Two plastic covers on a sensor are each held by one M3 screw, and the plastic must not carry the screw's preload, since it would creep. Design the sleeve that sits in the cover round the screw: 60,000 a year.

Measure from the underside of the screw head. The screw is 10 mm long with a 5.6 mm head; the first 5.5 mm is a 2 mm neck, the last 4.5 mm is M3 x 0.5 thread. A brass insert in the body, 4 mm across, starts at 6.5 mm. The plastic round the sleeve is 3 mm deep. The screw is tightened to 0.4 Nm. Undone, it must come free of the insert and yet stay in the cover. The sleeve also has to hold the cover down against its gasket.

The sleeve is a spacer between screw head and insert, so it is 6.5 mm long and stiff: free-cutting brass C360, turned from bar.

0.4 Nm gives about 0.4 / (0.2 x 0.003 m) = 670 N. It passes into the insert over a ring from 3.3 to 4 mm, 4.0 mm², at 167 MPa. Half-hard C360 yields at about 300.

A flange, 6.5 mm across and 0.6 thick, bears on the cover and presses it onto the gasket. The body is 5 mm across, with a small chamfer to lead it into its hole. If it is smooth, too little keeps it in the cover: the undone screw can pull it out, or turn it instead of winding through the tapped part. So it has a straight knurl of 0.5 mm pitch, 5.3 mm across, from the flange down to 3 mm, with a groove round its middle, 0.8 mm wide and 4.8 across. It is heat-set in the cover's 5 mm hole. The ridges displace about 1.2 mm³ of plastic, and the groove has room for as much. The ridges keep the sleeve from turning, and the plastic in the groove keeps it from being pulled out: it bears on a ring from 4.8 to 5 mm, 1.5 mm², which at 50 MPa holds some 75 N, more than fingers pull on a screw head.

The first 1.2 mm of the bore is tapped M3; the rest is 3.3 mm and clears the thread. The undone screw leaves the insert after 3.5 mm, and its thread meets the tapped part after 4.3. It is then free by 0.8 mm and held. Winding it on through the tapped part takes it out, for replacement.

The part in build123d (millimetres):

```python
"""Screw sleeve. It takes the screw's clamping force off the plastic, and its tapped end keeps the screw: z = 0 under the screw's head."""

from build123d import *

PLAY = 0.2
SCREW_D = 3
SLEEVE_D = 5
SLEEVE_L = 6.5
SLEEVE_BORE = 3.3
SLEEVE_GRIP = 3  # the plastic's depth
KNURL_D, KNURL_TEETH, TOOTH_R = 5.3, 33, 0.2  # 0.5 pitch
GROOVE_D, GROOVE_W, GROOVE_END = 4.8, 0.8, 2.2  # it takes the plastic that the knurl displaces
FLANGE_D, FLANGE_T, KEEPER_L = 6.5, 0.6, 1.2  # the tapped keeper leaves the undone screw 0.8 of free travel
HIGH = (Align.CENTER, Align.CENTER, Align.MAX)

with BuildPart() as sleeve:
    Cylinder(SLEEVE_D / 2, SLEEVE_L, align=HIGH)
    chamfer(sleeve.edges().sort_by(Axis.Z)[0], PLAY)
    Cylinder(FLANGE_D / 2, FLANGE_T, align=HIGH)
    # Straight knurl against turning, and a groove across it against pulling; heat-set in the cover
    with BuildSketch(Plane.XY.offset(-SLEEVE_GRIP)):
        with PolarLocations(KNURL_D / 2 - TOOTH_R, KNURL_TEETH):
            RegularPolygon(TOOTH_R, 4)
    extrude(amount=SLEEVE_GRIP - FLANGE_T / 2)  # the ridges run into the flange
    with BuildSketch(Plane.XY.offset(-GROOVE_END)):
        Circle(FLANGE_D / 2)
        Circle(GROOVE_D / 2, mode=Mode.SUBTRACT)
    extrude(amount=GROOVE_W, mode=Mode.SUBTRACT)
    Hole(SCREW_D / 2)
    with Locations((0, 0, -KEEPER_L)):
        Cylinder(SLEEVE_BORE / 2, SLEEVE_L, align=HIGH, mode=Mode.SUBTRACT)

result = sleeve.part
```
